Three drawer runners in a cabinet need a cross-member at their rear ends. It spans between grooves in the two sides; the grooves are 20.2 mm high, and their bottoms are 1,014 mm apart. The runners are 20 mm thick and 75 mm wide, centred on the case's middle and 469.5 mm to either side. Each comes with two 8 mm dowels at mid-height, 58 mm apart, that project 15 mm. A stiff 6 mm back panel lies directly behind, with screw holes at mid-height on the middle and every 200 mm out to 400 mm. The middle runner brings down about 40 N; the outer ones are also held by the sides. The drawers have 2 mm of play above them. Up to 60 mm of depth is free, nothing here is seen, and 200 are made a year.

The rail is long and only 20 mm high, so stiffness is the question. I take planed beech, 45 mm deep and 20 mm high. It is hard, inexpensive where no one sees it, and needs only sawing and boring.

Alone, it would sag 40 x 1,002³ / (48 x 12,000 x 30,000) = 2.3 mm at the middle, more than the drawers' play. Five screws from the back panel therefore hold it up, in 2.1 mm pilot holes 20 mm deep.

The length is 1,014 mm, so the ends fill the grooves and set the distance between the sides. It is sawn against a stop to ±0.6 mm, because this distance affects how the drawers fit. Six 8 mm holes in the front face take the runners' dowels. They are 16 mm deep, leaving 1 mm for glue, and are bored in a jig.

The model, in CadQuery:

```python
"""Rear rail."""

import cadquery as cq

WIDTH = 1040
BOARD = 18
PLY = 6
SETBACK = 1
HALF = WIDTH / 2
INSIDE = HALF - SETBACK - BOARD
RAIL_H = 20
RUNNER_W = 75
RUNNER_DOWELS = 58
REAR_RAIL_W = 45
DADO = 6
RUNNER_Y = INSIDE + DADO - RUNNER_W / 2
DOWEL = (8, 30)
BACK_SCREW = (3, 25)
BACK_SCREW_PITCH = 200
BOTH = (-1, 1)


def runner_dowels(middles):
    return [(y + hand * RUNNER_DOWELS / 2, RAIL_H / 2) for y in middles for hand in BOTH]


def row_screws(z):
    """Across a back."""
    return [(k * BACK_SCREW_PITCH, z) for k in range(-2, 3)]


def board(depth, width, thickness):
    """The origin is the middle of the lower rear edge."""
    return cq.Workplane("XY").box(depth, width, thickness, centered=(False, True, False)).translate((-depth, 0, 0))


dowel_holes = (
    cq.Workplane("YZ", origin=(-REAR_RAIL_W, 0, 0))
    .pushPoints(runner_dowels((-RUNNER_Y, 0, RUNNER_Y)))
    .circle(DOWEL[0] / 2)
    .extrude(DOWEL[1] / 2 + 1)
)

pilot_holes = (
    cq.Workplane("YZ", origin=(PLY, 0, 0))
    .pushPoints(row_screws(RAIL_H / 2))
    .circle(round(0.7 * BACK_SCREW[0], 1) / 2)
    .extrude(-(BACK_SCREW[1] + 1))
)

rail = board(REAR_RAIL_W, 2 * (INSIDE + DADO), RAIL_H).cut(dowel_holes).cut(pilot_holes)

result = rail
```
